The hydraulic motor at the rear of a crawler unit needs a wall round it against stones and mud. The wall is welded to a drive plate, which is rounded to a 262 mm radius about the motor's axis and narrows forward to 330 mm at an end plate 501 mm ahead of that axis. Measured from the drive plate's inboard face, the motor and its valves reach 193 mm; their fittings and hose nuts stand up to 135 mm above or below the axis. A flat cover, 4.8 mm thick, will lie inside the wall's open edge, and its screw lugs are welded to the wall. Fitters reach in over that edge. 200 are made a year.

The wall follows the drive plate: a half round at the back and two straight sides that run to the end plate. One strip of S355 does this with no seam at the rear, where stones hit. It is laser-cut, then rolled in its middle only.

The outer radius is 250 mm, which leaves a 12 mm step on the drive plate for the weld. The sides close in by about 11° each, to 316 mm across at the end plate, 7 mm inside the plate's edge on each side. The strip's ends are cut square, so only their outer edges touch the end plate, and the weld fills the narrow wedge.

It is 206 mm wide. With the cover lying flush inside the edge, 8 mm remains over the motor's valves. The thickness is 7.94 mm, stiff enough to weld lugs to. The open edge is broken by 0.5 mm for the fitters' hands.

The part in build123d (millimetres):

```python
"""Shroud. Rolled round the motor; its straight ends are cut square, and their outer edges meet the end plate.

x runs forward from the motor's axis. z = 0 is the open edge, and the drive plate lies at z = 206.
"""

from math import acos, asin, atan2, cos, degrees, hypot, radians, sin, tan
from build123d import *

BEAM_X = (520, 3560)
EDGE_BREAK = 0.5  # on the cut edges that a hand meets
END_T = 19.05
END_X = BEAM_X[0] - END_T
SHROUD_R, SHROUD_END, SHROUD_T, SHROUD_W = 250, 158, 7.94, 206


def shape(corners, plane=Plane.XY):
    """A face through corners (x, y), or (x, y, radius) where one is rounded."""
    spots = [Vector(c[0], c[1]) for c in corners]
    bends = []
    for k, corner in enumerate(corners):
        back, ahead = ((spots[j] - spots[k]).normalized() for j in (k - 1, (k + 1) % len(spots)))
        half, r = acos(max(-1, back.dot(ahead))) / 2, corner[2] if len(corner) > 2 else 0
        crown = spots[k] + (back + ahead).normalized() * (r / sin(half) - r) if r else None
        bends.append((spots[k] + back * (r / tan(half)), crown, spots[k] + ahead * (r / tan(half))))
    edges = []
    for (a, crown, b), following in zip(bends, bends[1:] + bends[:1]):
        if crown is not None:
            edges.append(Edge.make_three_point_arc(a, crown, b))
        if (following[0] - b).length > 1e-6:
            edges.append(Edge.make_line(b, following[0]))
    face = Face(Wire(edges))
    return plane * (face if face.normal_at().Z > 0 else -face)


def teardrop_slope(r, end):
    """Degrees by which the flanks of a teardrop round the motor's axis close in toward the end plate."""
    return degrees(asin(r / hypot(END_X, end)) - atan2(end, END_X))


def teardrop(r, end, inset=0, front=END_X):
    """Corners of a teardrop of radius r that is 2 x end wide at the end plate."""
    slope, r = radians(teardrop_slope(r, end)), r - inset
    half = lambda x: r / cos(slope) - x * tan(slope)
    return [(front, half(front)), (-r, half(-r), r), (-r, -half(-r), r), (front, -half(front))]


slope = teardrop_slope(SHROUD_R, SHROUD_END)
outer = teardrop(SHROUD_R, SHROUD_END)
x, half = END_X - SHROUD_T * sin(radians(slope)), SHROUD_END - SHROUD_T * cos(radians(slope))
inner = [(x, -half), *teardrop(SHROUD_R, SHROUD_END, SHROUD_T)[2:0:-1], (x, half)]
with BuildPart() as shroud:
    extrude(shape([*outer, *inner]), SHROUD_W)
    chamfer(shroud.edges().group_by(Axis.Z)[0], EDGE_BREAK)

result = shroud.part
```
